Ten stainless tines, 16 mm thick and 96 mm apart, form a comb that lifts cement sacks, and two bars across their shanks join them to the fork. Taken from the comb's middle, each bar rests on two aluminium arms, 20 mm wide and centred 192 mm to either side, and each tine pushes it away from or against those arms with about 110 N. Combs get bent in use and must be replaceable, and at four bars in a gripper the year's need is 1,200.

The outer tines stand 432 mm from the middle, so a 900 mm bar reaches 10 mm past them and leaves room for the last weld. It is 304, like the tines, so they weld together without a change of metal and need no paint in the dust.

A standard flat bar of 15 x 20 mm needs only sawing and two threads. The M8 threads go through the 15 mm thickness at 192 mm, so a bent comb is unscrewed from its arms.

Those threads are also the weak place. Three tines overhang each arm and bend the bar there with 110 × (48 + 144 + 240) = 47.5 N m. With the hole taken off, the 12 x 15 mm that remains sees about 106 MPa, roughly half of what 304 bears before it yields.

The part in CadQuery (millimetres):

```python
"""Rail."""

import cadquery as cq

PLATE_THICK = 20
RAIL = (15, 20, 900)
FORK_ARM_AT = 182

RAIL_TAPS = [(way * (FORK_ARM_AT + PLATE_THICK / 2), 0) for way in (-1, 1)]

thick, wide, long = RAIL
rail = (
    cq.Workplane("XY")
    .box(thick, long, wide)
    .faces(">X")
    .workplane(origin=(0, 0, 0))
    .pushPoints(RAIL_TAPS)
    .hole(8)
)

result = rail
```
